- Right-hand side wall of a lifting robot's welded frame; 1,000 a year, indoors.
- Positions are (y, z): y rearward from the wheel axle, z up from the floor.
- Bulkheads butt against it 136 mm from the robot's midline; rocker bushes start at 140.5.
- Two 25 mm cross shafts pass through at (−210, 64) and (251, 106), each loading it with up to 3.3 kN.
- Floor plate: top at z 36, welded on.
- Lift base: underside at z 150, held by M6 screws from above, 158 from the midline at y −230, −120, −30, 70, 236 and 254. A 6 mm dowel at y −75 only stops it turning.
- A 60 mm square wheel motor, its corners rounded by 5, is centred on (0, 72). It swings 3.5° either way about the front shaft, which moves it 13 mm up and down. Its plug reaches z 116 when it is slid in.
- A battery tray crosses at y 110.5 to 224.5, z 75 to 144.
- Battery leads pass at (322, 131) in a 25 mm grommet.
- The rear castor's pad, top at z 103, must land on the wall after swinging up 7.5° about the rear shaft.
- The front rocker, 156 to 168 from the midline, must land on the wall at z 146, over y −8 to 12, after swinging up 3.5° about the front shaft. Its 20 mm rubber buffer lands at the same height just before, near y −99.

The wall has 4.5 mm of room, so it is 4 mm S235, laser-cut and bent. A shaft at 3.3 kN presses on 25 × 4 mm of it with 33 MPa.

The top is bent outward into a flange at z 150, which reaches 169 from the midline and takes press-in M6 nuts, since 4 mm is thin for an M6 thread. The flange's underside, at z 146, is also the front rocker's stop, and the nuts stand clear of the rocker and its buffer. The tray interrupts the flange, so there are two lengths, bent in one stroke. The tray's notch is 0.2 wider at each side.

The motor's window is 80 wide, open to the floor, and its top is at z 122. That passes the plug and leaves 5.7 mm over the risen motor, whose rear corner stands highest because it tilts. Two 30 mm tabs locate the wall in the floor before welding.

The dowel gets a slot of 9 × 6.3 across the robot, because another hole already fixes the base's position. The tail's lower edge is cut at the pad's swung angle, so the pad lands flat. The shaft holes are reamed after welding, to line up with the opposite wall.

The model, in CadQuery:

```python
"""Right wall."""

import math

import cadquery as cq

CLINCH = {4: (5.4, 7.9, 2), 5: (6.4, 8.7, 2), 6: (8.7, 11, 4)}  # self-clinching nuts: hole, body, height
HATCH_Y = 167.5
FLOOR_Z, FLOOR_T = 33, 3
FLOOR_TOP = FLOOR_Z + FLOOR_T
WALL_X, WALL_T, WALL_Y, FLANGE_X = 136, 4, 246, 169
WINDOW_TOP = 122
WALL_TENON_YS = (-170, 165)
TENON_W = 30
WALL_HEEL = 240
WALL_TAIL = 340
BASE_Z = 150
BASE_Y = (-280, 290)
BASE_BOLT_X, BASE_BOLT_YS, BASE_DOWEL_Y = 158, (-230, -120, -30, 70, 236, 254), -75
DOWEL_SLOT = (9, 6.3)
PACK_Z = 76.5
PACK_SIZE = (106, 64)
TRAY_T = 1.5
TRAY_PLAY = (2.5, 2)
TAIL_GROMMET_AT = (322, 131)
TAIL_GROMMET_D = 25
CASTOR_H = 95
PAD_T = 8
PAD_TOP = CASTOR_H + PAD_T
PIVOT_Y = -210
PIVOT_Z = 64
PIVOT_D = 25
REAR_PIVOT = (251, 106)
REAR_ROCK = 7.5
PIVOTS = [(PIVOT_Y, PIVOT_Z), REAR_PIVOT]
FRAME = 60


def level(z):
    return cq.Workplane("XY", origin=(0, 0, z))


def side(x):
    """A plane at x on which points are (y, z)."""
    return cq.Workplane("YZ", origin=(x, 0, 0))


def across(y):
    """A plane at y on which points are (x, z); it faces the nose."""
    return cq.Workplane("XZ", origin=(0, y, 0))


def rocked(point, angle, pivot):
    """Where a point (y, z) comes to when it swings about a pivot."""
    a = math.radians(angle)
    dy, dz = point[0] - pivot[0], point[1] - pivot[1]
    return (pivot[0] + dy * math.cos(a) - dz * math.sin(a), pivot[1] + dy * math.sin(a) + dz * math.cos(a))


def outline(points):
    """A closed sketch; a point's third number rounds that corner."""
    corners = [p[:2] for p in points]
    sketch = cq.Sketch().polygon(corners + corners[:1])
    for x, y, r in (p for p in points if len(p) > 2):
        sketch = sketch.vertices(cq.selectors.NearestToPointSelector((x, y, 0))).fillet(r).reset()
    return sketch


WALL_OUT, TENON_Z = WALL_X + WALL_T, FLOOR_Z + 0.5
WALL_TOP = BASE_Z - 2 * WALL_T
TRAY_Y = [HATCH_Y + s * (PACK_SIZE[0] / 2 + TRAY_PLAY[0] + TRAY_T) for s in (-1, 1)]
TRAY_Z = PACK_Z - TRAY_T


def tenon(centre):
    """The corners of a tab that locates an upright plate in the floor."""
    return [(centre - TENON_W / 2, FLOOR_TOP), (centre - TENON_W / 2, TENON_Z), (centre + TENON_W / 2, TENON_Z), (centre + TENON_W / 2, FLOOR_TOP)]


def make_right_wall():
    """A beam from pivot to pivot, with a window for the wheel motor and a notch for the battery. Its tail is the rear rocker's stop."""
    t, (front, rear), (y, z) = WALL_T, (TRAY_Y[0] - 0.2, TRAY_Y[1] + 0.2), REAR_PIVOT
    flange_end, window, hip = BASE_Y[1] - 10, FRAME / 2 + 10, y + 18
    tail = [(*rocked((at, PAD_TOP), REAR_ROCK, REAR_PIVOT), 2) for at in (hip, WALL_TAIL)]
    web = [(-WALL_Y, FLOOR_TOP), *tenon(WALL_TENON_YS[0]), (-window, FLOOR_TOP), (-window, WINDOW_TOP, 10), (window, WINDOW_TOP, 10), (window, FLOOR_TOP),
           *tenon(WALL_TENON_YS[1]), (WALL_HEEL, FLOOR_TOP), (WALL_HEEL, z - 42, 10), (hip, z - 12, 10), *tail, (WALL_TAIL, BASE_Z - 2, 10),
           (flange_end + 22, BASE_Z - 2, 6), (flange_end + 12, WALL_TOP - 3, 6), (flange_end, WALL_TOP - 3, 1), (flange_end, WALL_TOP),
           (rear, WALL_TOP), (rear, TRAY_Z, 2), (front, TRAY_Z, 2), (front, WALL_TOP), (-WALL_Y, WALL_TOP)]
    flange = [(-WALL_X, WALL_TOP - 1), (-WALL_X, BASE_Z, 2 * t), (-FLANGE_X, BASE_Z),
              (-FLANGE_X, BASE_Z - t), (-WALL_OUT, BASE_Z - t, t), (-WALL_OUT, WALL_TOP - 1)]

    wall = side(-WALL_OUT).placeSketch(outline(web)).extrude(t)
    for start, end in ((-WALL_Y, front), (rear, flange_end)):
        wall = wall.union(across(end).placeSketch(outline(flange)).extrude(end - start))

    wall = wall.cut(side(-WALL_OUT).pushPoints(PIVOTS).circle(PIVOT_D / 2).extrude(t))
    wall = wall.cut(level(BASE_Z).pushPoints([(-BASE_BOLT_X, y) for y in BASE_BOLT_YS]).circle(CLINCH[6][0] / 2).extrude(-t))
    wall = wall.cut(level(BASE_Z).center(-BASE_BOLT_X, BASE_DOWEL_Y).slot2D(*DOWEL_SLOT).extrude(-t))  # the second dowel only clocks the lift's base
    wall = wall.cut(side(-WALL_OUT).center(*TAIL_GROMMET_AT).circle(TAIL_GROMMET_D / 2).extrude(t))  # for the battery's leads
    return wall


result = make_right_wall()
```
